In each of a quadcopter's four rotor pods, something must hold the rotor shaft true: 400,000 pieces a year. Heights are taken on the rotor axis from the pod's underside. Two ball bearings, 2 × 5 × 2.5 mm, have their lower faces at 5.0 and 11.7 mm. The pod offers a ledge at 13.15 mm inside a 19.8 mm bore, with 1.1 mm screw holes 6.7 mm either side of the axis and, on the axis, a 6.7 mm through hole to centre the part; its outer edge, 21.4 mm across, ends at 15.2 mm. Above, a hub disc 16.6 mm across spins with its underside at 15.8 mm, and the blades run at 18.7 mm. Thrust is up to 0.73 N at 9,200 rpm. Air that has cooled the motor's front has to leave upward, under the hub, through two arc-shaped openings in the ledge; they lie between the screw holes, 4.1 to 8.6 mm from the axis, and span 116° each. The motor nearby gets warm.

Both bearings sit in one moulding, so their alignment does not depend on assembly. A pin from each mould half forms one seat, and a shoulder between them sets the spacing of 6.7 mm. That is more than the 5.75 mm by which the blades overhang the upper bearing. The seats are 4.96 mm in bore, a light press for the 5 mm rings.

The tube is 6.6 mm across at the flange. The flange is 1.05 mm thick and rests on the pod's ledge with two 1.4 mm screws.

The floor is dished to 14.2 mm, so screw heads 1.15 mm high stay 0.45 mm under the spinning hub. The rim rises to 16.5 mm round the hub's edge and finishes the pod.

Two wide arc-shaped openings between the screws let air through. Nylon stands the motor's warmth.

CAD program (CadQuery, mm):

```python
"""Drive carrier. The pod's rim, with the tube for two MR52 bearings below it."""

import cadquery as cq

THIN = 1.0
SMALL_CLEAR = 1.6
POD_TOP_R = 10.7
POD_H = 15.2
RIM_H = 1.3
BALL_D, BALL_H, BALL_Z = 5.0, 2.5, (5.0, 11.7)  # ball bearing MR52
TUBE_D = 6.6
PLATE_Z = 13.15
CARRIER_SCREW = 6.7
BASE_R = 8.3


def sector(r0, r1, half, z0, z1):
    """Part of a ring about z, reaching the angle half to each side of +x."""
    return (
        cq.Workplane("XZ")
        .moveTo(r0, z0)
        .rect(r1 - r0, z1 - z0, centered=False)
        .revolve(2 * half, (0, 0, 0), (0, 1, 0))
        .rotate((0, 0, 0), (0, 0, 1), -half)
    )


def air_ways(z0, z1):
    """Under the hub; the air that has passed the motor's front leaves here."""
    way = sector(4.1, 8.6, 58, z0, z1)
    return way.union(way.rotate((0, 0, 0), (0, 0, 1), 180))


low, high, top = BALL_Z[0], BALL_Z[1] + BALL_H, POD_H + RIM_H
seat, wall = BALL_D / 2 - 0.02, POD_TOP_R - THIN - 0.19

section = [
    (seat + 0.25, low),
    (TUBE_D / 2 - 0.1, low),
    (TUBE_D / 2, PLATE_Z),
    (wall, PLATE_Z),
    (wall, POD_H + 0.15),
    (POD_TOP_R - 0.1, POD_H + 0.15),
    (POD_TOP_R - 0.2, top),
    (BASE_R + 0.85, top),
    (BASE_R + 0.5, POD_H),
    (BASE_R + 0.45, high),
    (seat + 0.25, high),
    (seat, high - 0.25),
    (seat, BALL_Z[1]),
    (seat - 0.3, BALL_Z[1]),
    (seat - 0.35, low + BALL_H),
    (seat, low + BALL_H),
    (seat, low + 0.25),
]

result = (
    cq.Workplane("XZ")
    .polyline(section)
    .close()
    .revolve(360, (0, 0, 0), (0, 1, 0))
    .edges(">Z")
    .fillet(0.4)
    .copyWorkplane(cq.Workplane("XY", origin=(0, 0, high)))
    .pushPoints([(0, CARRIER_SCREW), (0, -CARRIER_SCREW)])
    .hole(SMALL_CLEAR, 2)
    .cut(air_ways(PLATE_Z - 1, high + 1))
)
```
